- The right wall of a small press frame. It ties the bridge above to the deck below and carries a drawer's rail block.
- Datum: inner face x = 0, outward positive; press axis y = 0, rearward positive; base floor z = 0.
- M4 bolts from outside into the ends of: tie bars at y −15 and 72, z 6; deck at y −49, 0, 49, z 92.5; bridge at y −50, 0, 50, z 271.5.
- M4 bolts to two front brackets: y −54, z 15.5 and 218.5.
- Rail block, 40 long x 20 high, centred at y −38, z 136.5. Its mounting face lies at x 2.5, with M3 threads 3 deep at ±8, ±7.5. It must sit level.
- Cover: inside face at x 10, M3 fixings at y −54, z 113.5 and 253.5. Its roof is at z 298.5.
- Cooling air enters at y −36 to 52, z 210 to 245, and must pass inward.
- Load: 160 N tension, 500 N in a motor stall.
- 1,000 a year.

Stress does not size this plate. Beside the upper opening about 197 mm² of metal is left, so a 500 N stall gives 2.5 MPa. The rail block does: its face lies 2.5 mm inside the plate, and its screws need a floor to clamp. With 5 mm aluminium, a 2.5 mm deep pocket leaves 2.5 mm.

The outline, 148 x 280.5 mm, and two 104 x 56 mm windows are laser-cut from 6061-T6. The upper window lets the cooling air through, and both save weight. The pocket is then milled. It is 48 mm long, so its 3.5 mm corner radii stay clear of the 40 mm block. Its lower edge is the level seat, and the 0.4 mm of spare height is all above the block.

Frame and bracket holes are 4.5 mm for M4. Two 4.2 mm holes take pressed-in M3 standoffs for the cover.

The part in OpenSCAD (millimetres):

```openscad
// Side plate. x and y are as in the brief; z = 0 is the bench under the feet, 26.5 below the base floor.

$fn = 96;

BOSS_Y = 29;
BOSS_ZS = [42, 245];
SHEET_T = 1.5;
FOOT_H = 25;
BASE_TOP = FOOT_H + SHEET_T;
FRONT_SCREWS = grid([58], [140, 280]);
PRESS_Y = 112;
RAIL_Z = 163;
BLOCK_Y = -38;
BLOCK_W = 20;
BLOCK_HOLES = [8, 7.5];
BLOCK_SEAT = 2.5;
BLOCK_SCREWS = four(BLOCK_HOLES.x, BLOCK_HOLES.y, [BLOCK_Y, RAIL_Z]);
BLOCK_POCKET = [48, BLOCK_W + 0.4];
BLOCK_POCKET_R = 3.5;
BLOCK_POCKET_RISE = (BLOCK_POCKET.y - BLOCK_W) / 2;
BAR = 12;
SIDE_T = 5;
SIDE_Y = [-66, 82];
DECK_Z = 114;
BRIDGE_Z = 292;
SLAB_T = 10;
BRIDGE_T = 12;
DECK_BOLTS = [-49, 0, 49];
BRIDGE_BOLTS = [-50, 0, 50];
TIE_YS = [-15, 72];
BRACKET_REACH = 29;
BRIDGE_TOP = BRIDGE_Z + BRIDGE_T;
CLEAR_3 = 3.4;
CLEAR_4 = 4.5;
CLINCH_HOLE_3 = 4.2;

length = SIDE_Y[1] - SIDE_Y[0];
middle = (SIDE_Y[0] + SIDE_Y[1]) / 2;
eps = 0.01;

function grid(xs, ys) = [for (x = xs, y = ys) [x, y]];

function four(x, y, about = [0, 0]) =
    grid([about.x - x, about.x + x], [about.y - y, about.y + y]);

function frame_bolts() = concat(
    grid(TIE_YS, [BASE_TOP + BAR / 2]),
    grid(DECK_BOLTS, [DECK_Z + SLAB_T / 2]),
    grid(BRIDGE_BOLTS, [BRIDGE_Z + BRIDGE_T / 2])
);

function bracket_bolts() = grid([BOSS_Y + BRACKET_REACH - PRESS_Y], BOSS_ZS);

module rounded(w, l, r) {
    offset(r = r) square([w - 2 * r, l - 2 * r], center = true);
}

module holes(d, at) {
    for (p = at) translate(p) circle(d = d);
}

module outline() {
    difference() {
        translate([middle, (BRIDGE_TOP + 3 + BASE_TOP) / 2])
            rounded(length, BRIDGE_TOP + 3 - BASE_TOP, 3);
        for (z = [78, 242])
            translate([middle, z]) rounded(length - 44, 56, 10);
        holes(CLEAR_4, concat(frame_bolts(), bracket_bolts()));
        holes(CLEAR_3, BLOCK_SCREWS);
        holes(CLINCH_HOLE_3, [for (s = FRONT_SCREWS) [s.x - PRESS_Y, s.y]]);
    }
}

// drawn in y and z, thickness along x
rotate([90, 0, 90])
difference() {
    linear_extrude(SIDE_T) outline();
    // its lower edge holds the rail block level
    translate([BLOCK_Y, RAIL_Z + BLOCK_POCKET_RISE, -eps])
        linear_extrude(BLOCK_SEAT + eps)
            rounded(BLOCK_POCKET.x, BLOCK_POCKET.y, BLOCK_POCKET_R);
}
```
